- Carries the rotor of a servo motor and drives the machine. z = 0 is the mounting face, rearward positive.
- Output end: 19 k6, z = -40 to 0, key 6 x 6 x 32, M6 centre thread.
- Lip seal for 20 across, z = 4.5 to 10.5.
- Front bearing: 20 x 14, z = 13 to 27, held both ways; circlip DIN 471 20 x 1.2.
- Front hub ends at z = 29.5.
- Rotor core and end plates: bore 25, z = 33.5 to 118.5, key 6 x 6 x 70.
- Rear bearing: 15 x 11 from z = 120.
- Resolver rotor: bore 12, z = 135 to 151, key 3 x 3 x 10, clamped endwise by an M4 screw and a disc, against a loose spacer on the 15 mm seat, z = 131 to 135.
- 638 N across at z = -20, 121 N along it, 21 N m peak, 3,000 rpm.
- 6,000 a year.

The belt load bends a turning shaft most beside the front bearing. The circlip's groove sees 638 N at 33 mm on a 19 mm section, or 31 MPa; the undercut behind sees the rear bearing's 242 N at 98.5 mm on a 19.7 mm section, or 32 MPa. Even tripled by the notch, 42CrMo4 takes this easily, and its seal track can be induction hardened.

It is turned from bar, and all seats are ground between centres. Undercuts 0.3 mm smaller in diameter let the wheel run out at four shoulders. The fifth, where the core's seat meets the collar, has a fillet of 0.2 mm at most, since no wheel can grind a sharp corner. The end plate's 0.3 mm chamfer clears it, while an undercut 1.2 mm wide would leave the plate only 1.0 of its 1.9 mm of grip. Diameters fall both ways from a 30 mm collar, 3 long, so every piece goes on from its own end. The collar stops the rotor and keeps 1 mm from the hub. The front bearing sits between a 26 mm shoulder and the circlip.

A cone from 19.3 to 20 across opens the seal's lip. All three keyways lie in one line, for one milling setup. The tail ends 0.6 mm short of the resolver's face, so the screw clamps the resolver and not the shaft.

The part in build123d (millimetres):

```python
"""Shaft."""

from collections import namedtuple
from math import radians, tan
from build123d import *

SEAT_FIT = 0.01
TAP_DRILL = {2.5: 2.05, 3: 2.5, 4: 3.3, 6: 5}
DRILL_POINT = 140
STACK_Z = 36
STACK_L = 80
CORE_BORE = 25
CORE_FIT = 0.03
END_PLATE_T = 2.5
ROTOR_Z = STACK_Z - END_PLATE_T
Bearing = namedtuple("Bearing", "bore d w z")
FRONT = Bearing(20, 47, 14, 13)  # 6204, shielded, clearance C3, rated 13.5 kN or more; clamped, so it takes the thrust both ways
REAR = Bearing(15, 35, 11, 120)  # 6202, shielded, clearance C3, floating
Clip = namedtuple("Clip", "t groove_d groove_w width lug hole gap")
SHAFT_CLIP = Clip(1.2, 19, 1.3, 2.6, 4, 2, 3.6)  # DIN 471 20 x 1.2
END_D, END_L, END_CHAMFER = 19, 40, 0.8  # IEC 60072 shaft end 19 k6 x 40
END_THREAD, END_THREAD_L, END_DRILL_L, END_CENTRE_D = 6, 16, 21, 9.6  # DIN 332 D M6
UNDERCUT, UNDERCUT_W = 0.3, 1.2  # at the ground shoulders
CORE_FILLET = 0.2  # at most, where the core's seat meets the collar: the end plate's chamfer is 0.3
FRONT_SHOULDER_D, COLLAR_D, COLLAR_L, REAR_SHOULDER_D = 26, 30, 3, 19
TAIL_D, TAIL_PLAY = 12, 0.02
TAIL_THREAD, TAIL_THREAD_L, TAIL_DRILL_L, TAIL_CENTRE_D = 4, 10, 14, 6.7  # DIN 332 D M4
SEAL_LEAD, SEAL_LEAD_L = 0.35, 2  # the cone that opens the seal's lips
Key = namedtuple("Key", "w length seat_d depth hub_depth z")
END_KEY = Key(6, 32, END_D, 3.5, 2.8, -END_L / 2)  # DIN 6885 A 6 x 6 x 32
CORE_KEY = Key(6, 70, CORE_BORE, 3.5, 2.8, STACK_Z + STACK_L / 2)  # DIN 6885 A 6 x 6 x 70
TAIL_KEY = Key(3, 10, TAIL_D, 1.8, 1.4, 142)  # DIN 6885 A 3 x 3 x 10
RESOLVER_L = 16
RESOLVER_Z = 135
RESOLVER_END_Z = RESOLVER_Z + RESOLVER_L
TAIL_Z, TAIL_END_Z = RESOLVER_Z - 0.5, RESOLVER_END_Z - 0.6  # short, so that the disc presses on the resolver


def slope(length, angle):
    return length * tan(radians(angle))


def half_section(*corners):
    """A half section to revolve about z. A corner is (r, z), or (r, z, fillet radius)."""
    with BuildSketch(Plane.XZ) as section:
        with BuildLine():
            Polyline(*[corner[:2] for corner in corners], close=True)
        make_face()
        for r, z, radius in (corner for corner in corners if len(corner) == 3):
            fillet(section.vertices().sort_by_distance((r, z, 0))[0], radius)
    return section.sketch


def ring_section(bore, d, z0, z1, edge=0):
    """The half section of a plain ring, with its edges broken."""
    with BuildSketch(Plane.XZ) as section:
        with Locations((bore / 2, z0)):
            Rectangle((d - bore) / 2, z1 - z0, align=Align.MIN)
        if edge:
            chamfer(section.vertices(), edge)
    return section.sketch


def tapped_hole(d, tap_l, drill_l, point=DRILL_POINT):
    """A blind tapped hole that runs down from z = 0, with its countersink and the drill's point."""
    core = TAP_DRILL[d] / 2
    with BuildPart() as hole:
        revolve(half_section((0, 0), (d / 2 + 0.2, 0), (d / 2, -0.2), (d / 2, -tap_l), (core, -tap_l), (core, -drill_l),
                             (0, -drill_l - slope(core, 90 - point / 2))), Axis.Z)
    return hole.part


def shaft_front():
    """The turned outline from the drive end to the collar."""
    end, journal, shoulder = (END_D + SEAT_FIT) / 2, (FRONT.bore + SEAT_FIT) / 2, FRONT_SHOULDER_D / 2
    stop, collar = FRONT.z + FRONT.w, ROTOR_Z - COLLAR_L
    return [(end - END_CHAMFER, -END_L), (end, END_CHAMFER - END_L), (end, 0), (journal - SEAL_LEAD, 0), (journal, SEAL_LEAD_L), (journal, stop),
            (shoulder - 0.3, stop), (shoulder, stop + 0.3), (shoulder, collar), (COLLAR_D / 2 - 0.3, collar), (COLLAR_D / 2, collar + 0.3)]


def shaft_rear():
    """The turned outline from the tail to the collar."""
    tail, journal, core = (TAIL_D - TAIL_PLAY) / 2, (REAR.bore + SEAT_FIT) / 2, (CORE_BORE + CORE_FIT) / 2
    step, nose = TAIL_Z, REAR.z - 0.5
    return [(tail - 0.7, TAIL_END_Z), (tail, TAIL_END_Z - 0.7), (tail, step),
            (journal - 0.3, step), (journal, step - 0.8), (journal, REAR.z), (REAR_SHOULDER_D / 2, REAR.z), (REAR_SHOULDER_D / 2, nose),
            (core - 0.3, nose), (core, nose - 0.8), (core, ROTOR_Z, CORE_FILLET), (COLLAR_D / 2 - 0.3, ROTOR_Z), (COLLAR_D / 2, ROTOR_Z - 0.3)]


FRONT_GROOVES = [(END_D - UNDERCUT, -UNDERCUT_W, 0), (SHAFT_CLIP.groove_d, FRONT.z - SHAFT_CLIP.groove_w, FRONT.z),
                 (FRONT.bore - UNDERCUT, FRONT.z + FRONT.w - UNDERCUT_W, FRONT.z + FRONT.w)]
REAR_GROOVES = [(REAR.bore - UNDERCUT, REAR.z, REAR.z + UNDERCUT_W), (TAIL_D - UNDERCUT, TAIL_Z, TAIL_Z + UNDERCUT_W)]


def centre_hole(cone_d, d, tap_l, drill_l):
    """DIN 332 D: a 60 degree seat for the centre, round a tapped hole."""
    with BuildPart() as hole:
        revolve(half_section((0, 0), (cone_d / 2, 0), (0, -slope(cone_d / 2, 60))), Axis.Z)
        add(tapped_hole(d, tap_l, drill_l))
    return hole.part


with BuildPart() as shaft:
    revolve(half_section((0, -END_L), *shaft_front(), *shaft_rear()[::-1], (0, TAIL_END_Z)), Axis.Z)
    for d, z0, z1 in (*FRONT_GROOVES, *REAR_GROOVES):
        revolve(ring_section(d, COLLAR_D, z0, z1), Axis.Z, mode=Mode.SUBTRACT)
    with Locations(Plane((0, 0, -END_L), z_dir=(0, 0, -1))):
        add(centre_hole(END_CENTRE_D, END_THREAD, END_THREAD_L, END_DRILL_L), mode=Mode.SUBTRACT)
    with Locations((0, 0, TAIL_END_Z)):
        add(centre_hole(TAIL_CENTRE_D, TAIL_THREAD, TAIL_THREAD_L, TAIL_DRILL_L), mode=Mode.SUBTRACT)
    for key in (END_KEY, CORE_KEY, TAIL_KEY):
        with BuildSketch(Plane.XZ.offset(key.depth - key.seat_d / 2)):
            with Locations((0, key.z)):
                SlotOverall(key.length, key.w, rotation=90)
        extrude(amount=-key.w, mode=Mode.SUBTRACT)

result = shaft.part
```
